An SC plug is delivered with its polished ferrule exposed, so it needs a dust cover that the user pulls off with two fingers and may put back.

From the plug's front face, with x positive into the plug: the ferrule is 2.499 mm in diameter and its tip stands at x = -1.9. Around it is a bore of 4.8 mm at its narrowest, with a floor at x = 5.3 that has a 3.5 hole for the ferrule's holder. The neighbouring plug is 12.7 away, centre to centre.

Nothing may touch the tip's end face or scratch the ferrule. The cover stays on by itself in a packed bag. It is thrown away or kept in a pocket, so it must be very cheap. 200,000 a year.

LDPE is soft enough to grip zirconia without marking it, and cheap. The cap is moulded on a plain pin and parted at the flange's rim.

The blind bore is 2.40, 0.1 under the ferrule, but only up to x = 0. The cap thus grips less than 2 mm of ferrule, just behind the tip, and comes off easily. Further in, the bore widens to 2.7 to guide it. The bore's floor lies at -3.6, which keeps it 1.7 from the polished face.

The skirt, 4.2 in diameter at its mouth, clears the plug's bore by 0.3 all round and stops on the floor at 5.3. A flange 6 across and 1.3 thick stands 3.9 in front of the plug, with room for fingernails behind it. Its edges are rounded by 0.3.

The part in FreeCAD (millimetres):

```python
"""SC cap."""

import math
import FreeCAD as App
import Part
from FreeCAD import Vector

DRAFT, PLAY = 0.5, 0.1
SC_FERRULE_D = 2.499
SC_NOSE_DEPTH = 5.3
SC_CAP = dict(end=-5.2, flange_d=6, flange_t=1.3, d=4.2, mouth=SC_NOSE_DEPTH, ferrule_d=SC_FERRULE_D)
CAP_GRIP = 0.1


def turned(*outline):
    """Revolves an outline of (x, diameter) about the plug's axis."""
    points = [Vector(x, d / 2, 0) for x, d in outline]
    face = Part.Face(Part.makePolygon(points + points[:1]))
    return face.revolve(Vector(0, 0, 0), Vector(1, 0, 0), 360)


def opened(size, length):
    """The skirt's outside diameter after a length of draft, from its mouth toward the flange."""
    return size + 2 * length * math.tan(math.radians(DRAFT))


def make_cap(end, flange_d, flange_t, d, mouth, ferrule_d):
    """A dust cap; only the end of its bore grips the ferrule, and it stays clear of the polished tip."""
    bore, floor, neck = ferrule_d - CAP_GRIP, end + flange_t + 0.3, end + flange_t + 0.5
    cap = turned(
        (end, 0),
        (floor, 0),
        (floor, bore),
        (0, bore),
        (0.3, ferrule_d + PLAY / 2),
        (mouth, ferrule_d + 2 * PLAY),
        (mouth, d),
        (neck, opened(d, mouth - neck)),
        (end + flange_t, flange_d),
        (end, flange_d),
    )
    # both rims of the flange
    rims = [
        edge
        for edge in cap.Edges
        if isinstance(edge.Curve, Part.Circle) and abs(edge.Curve.Radius - flange_d / 2) < 1e-6
    ]
    return cap.makeFillet(0.3, rims)


result = make_cap(**SC_CAP)
Part.show(result)
```
